Inside a hand-held tester, one part carries the electronics and spreads their heat. Datum: case centre seen from behind, and this part's front face; mm.

- Case bosses, M3: (95,34), (95,−42), (20,−64), (−64,−64), (−95,1.5), (−72,62).
- Source board, underside at 6: M3 holes (−28,34.5), (−28,−33), (86,34.5), (86,−52), (11,17), (31,−28). Its power bridge at (2,−6) heats a soft 14 mm square pad underneath.
- Control board, underside at 6: holes at x −74 and −47, y 10 and 38. For its aerial, no metal left of x −82 between y 10 and 42.
- Transformer, 0.34 kg, base at 12.5: holes at x −92.5 and −56.5, y −52.5 and −7.5.
- Earth stud, M3: (95,10).
- Display plug, 5.5 × 11 at (−43,−10): reaches 0.65 behind the datum.
- USB socket, from 3.1 before to 6.9 behind the datum: body x −57 to −39, down to y 53.7; ears x −65.5 to −30.5, down to y 61.7.

Live socket tails end at y 48.8; output and power leads need tying below, near x 54, 25, −5 and −27. Case walls stand at x ±101.8 and y −71, with 8 mm posts at (±91,±64). Falls bring 300 g. Build 2,000 yearly.

One flat plate can reach every mounting point, so I laser cut and bend it from 1.9 mm aluminium 5052-H32. That needs no dedicated die. Steel of the same thickness would weigh 2.9 times as much and conduct heat less well.

In a fall the transformer pushes with 0.34 × 300 × 9.81 = 1000 N, mostly into the two case bosses beside it. The upper edge has bosses only near its ends, so a 14 mm flange stiffens it from x −38 to 100. Its outer face lies at y 45, 3.8 mm from the live socket tails. Four 3.6 mm holes in it take the cable ties. The bend has an inner radius of 1.9 mm, and a 3 mm notch frees its end from the flat plate beside it.

Holes of 4.2 mm take clinched standoffs for boards and transformer, so nothing is welded. Under the bridge the plate stays whole and lies 4.1 mm from the board, where the pad passes heat into it. A 10 × 16 mm slot clears the display plug. The edge steps back to x −80 beside the aerial.

The model, in build123d:

```python
"""Chassis. Carries boards and transformer clear of the display, and spreads the bridge's heat."""

from build123d import *

DISPLAY_PLUG = (-43, -10)
CHASSIS_T = 1.9
FLANGE_Y, FLANGE_H, FLANGE_X = 45, 14, (-38, 100)  # stiffens the free upper edge, and takes the cable ties
BEND_Y, TIES, TIE_Z = FLANGE_Y - 2 * CHASSIS_T, (54, 25, -5, -27), 10
CHASSIS_EDGE = [(FLANGE_X[0], BEND_Y - 2), (-41, BEND_Y - 2), (-41, 45), (-56, 45), (-66.5, 58), (-66.5, 67), (-76, 67), (-76, 60), (-80, 52),
                (-80, 8), (-100, 8), (-100, -58.5), (-84, -58.5), (-76, -69), (30, -69), (50, -58), (100, -58)]  # cut back from the aerial
CHASSIS_SCREWS = [(95, 34), (95, -42), (20, -64), (-64, -64), (-95, 1.5), (-72, 62)]  # all beside what the chassis carries
STUD_AT = (95, 10)
STANDOFF_D = 4.2
SOURCE_AT = (29, -8)
SOURCE_HOLES = [(-57, 42.5), (-57, -25), (57, 42.5), (57, -44), (-18, 25), (2, -20)]
CONTROL_AT = (-67, 24)
CONTROL_HOLES = [(x, y) for x in (20, -7) for y in (-14, 14)]
CORE_AT = (-74.5, -30)
CORE_W = 54
LIMB = CORE_W / 6
CORE_HOLES = [(x * 2 * LIMB, y * 2.5 * LIMB) for x in (-1, 1) for y in (-1, 1)]
CUT = Mode.SUBTRACT


def shifted(points, by):
    return [(x + by[0], y + by[1]) for x, y in points]


BOARD_POSTS = shifted(SOURCE_HOLES, SOURCE_AT) + shifted(CONTROL_HOLES, CONTROL_AT)
CORE_POSTS = shifted(CORE_HOLES, CORE_AT)


def chassis_flat(top):
    """The plate, as far as y = top along its flange."""
    with BuildSketch() as flat:
        Polygon((FLANGE_X[1], top), (FLANGE_X[0], top), *CHASSIS_EDGE, align=None)
        fillet([v for v in flat.vertices() if abs(v.Y - top) > 0.01], 1)
        for points, d in ((CHASSIS_SCREWS, 3.6), (BOARD_POSTS + CORE_POSTS, STANDOFF_D), ([STUD_AT], 3)):
            with Locations(*points):
                Circle(d / 2, mode=CUT)
        with Locations(DISPLAY_PLUG):
            RectangleRounded(10, 16, 3, mode=CUT)
    return flat.sketch


t = CHASSIS_T
with BuildPart() as p:
    add(chassis_flat(BEND_Y))
    extrude(amount=t)
    with BuildSketch(Plane.YZ.offset(FLANGE_X[0])):
        with Locations((BEND_Y, 2 * t)):
            Circle(2 * t)
            Circle(t, mode=CUT)
            Rectangle(2 * t, 2 * t, align=(Align.MIN, Align.MAX), mode=Mode.INTERSECT)
        with Locations((FLANGE_Y, 2 * t)):
            Rectangle(t, FLANGE_H - 2 * t, align=(Align.MAX, Align.MIN))
    extrude(amount=FLANGE_X[1] - FLANGE_X[0])
    with Locations(*[(x, FLANGE_Y, TIE_Z) for x in TIES]):
        Cylinder(1.8, 2 * t, rotation=(90, 0, 0), mode=CUT)

result = p.part
```
